- Small collar on the cross axles of a toy's head; some show as brows, others keep the eyes away from the head.
- It fills the space along the axle from 4.0 to 12.0 mm off the head's centre plane. The head ends at 3.9 mm, and an eye may start at 12.0 mm.
- Axle: cross section, 4.76 mm over the tips, arms 1.8 mm thick.
- A parallel axle 8 mm away carries a round piece of 3.7 mm radius alongside.
- It must stay where it is pushed, and slide off under 2 to 25 N.
- The moulder holds 0.075 mm on the axle and about as much on the hole.
- Four per figure, 400,000 a year.

A plain tight hole cannot work here. The two bands add up to 0.15 mm, and stretching a closed ring by that much on 4.76 mm is over 3 %, more than ABS recovers from.

So the cross hole is loose by 0.12 mm, and two ribs, 1 mm wide, are 0.08 mm tight. A slot across them thins the ring to two hinges of about 1 mm, which bend as the ribs spread. Its ends are curved heads, so there is no corner to crack. The ribs are only 1.4 mm long and stand at one end, where the ring gives most. I expect a pull of about 6 N at nominal size; the loosest pairs may fall below 2 N, and that needs testing.

Outside it is 7.4 mm across, 0.6 mm clear of the piece alongside, and 7.8 mm long. The hole widens away from the ribs, so one core pin draws out of a two-plate mould.

The part in CadQuery (millimetres):

```python
"""Round spacer, along z about its own middle, which lies 8 mm off the head's centre plane; +z points to the head."""

import math

import cadquery as cq

MODULE, PLAY = 8, 0.2
BEAM_W = 7.4
BEAM_T = MODULE - PLAY
AXLE_D = 4.76
ARM = 1.8
ROOT_R = 0.4
WALL = 1.3
DRAFT = 0.6
EASE = 0.12
GRIP = 0.08
RIB_W = 1
SHORT_LAND = 1.4                                     # ribs at the free end of a ring
SPACER_HINGE = 2.7                                   # reach of the slot, which ends at a thin wall, in a curved head
HEAD_W, HEAD_ARC = 0.9, 30                           # that head: its width, and degrees to each side


def cross(ease=0):
    """Section of the cross axle, or with ease that of its hole."""
    return (
        cq.Sketch()
        .rect(MODULE, ARM + ease)
        .rect(ARM + ease, MODULE)
        .clean()
        .vertices(cq.selectors.BoxSelector((-ARM, -ARM, -1), (ARM, ARM, 1)))
        .fillet(ROOT_R - ease / 2)
        .reset()
        .circle((AXLE_D + ease) / 2, mode="i")
    )


def head(reach):
    """Outline of the slot's curved head at +x. It leaves a long, even hinge with no corner in it."""
    r, h = reach - HEAD_W / 2, HEAD_W / 2
    c, s = math.cos(math.radians(HEAD_ARC)), math.sin(math.radians(HEAD_ARC))
    return (
        cq.Workplane("XY")
        .moveTo((r + h) * c, -(r + h) * s)
        .threePointArc((r + h, 0), ((r + h) * c, (r + h) * s))
        .threePointArc((r * c - h * s, r * s + h * c), ((r - h) * c, (r - h) * s))
        .threePointArc((r - h, 0), ((r - h) * c, -(r - h) * s))
        .threePointArc((r * c - h * s, -r * s - h * c), ((r + h) * c, -(r + h) * s))
        .close()
        .val()
    )


def socket(depth, reach, land):
    """Cutter for the socket of an axle, along z from its floor.
    The ribs stand at +-y on a straight land, and the mouth is drafted. reach: that of the slot to -x and +x."""
    outline = head(reach)
    section = cross(EASE).face(outline).face(outline, angle=180).clean()
    mouth = (
        cq.Workplane("XY", origin=(0, 0, land))
        .placeSketch(section)
        .extrude(depth - land, taper=-DRAFT)
    )
    ribs = (
        cq.Workplane("XY")
        .rect(RIB_W, AXLE_D + WALL)
        .extrude(land)
        .cut(cq.Workplane("XY").circle((AXLE_D - GRIP) / 2).extrude(land))
    )
    return cq.Workplane("XY").placeSketch(section).extrude(land).union(mouth).cut(ribs)


# the ribs stand at one end, where the ring gives most
cutter = (
    socket(MODULE, SPACER_HINGE, SHORT_LAND)
    .rotate((0, 0, 0), (1, 0, 0), 180)
    .translate((0, 0, BEAM_T / 2))
)

spacer = (
    cq.Workplane("XY")
    .circle(BEAM_W / 2)
    .extrude(BEAM_T / 2, both=True, taper=DRAFT)
    .cut(cutter)
)

result = spacer
```
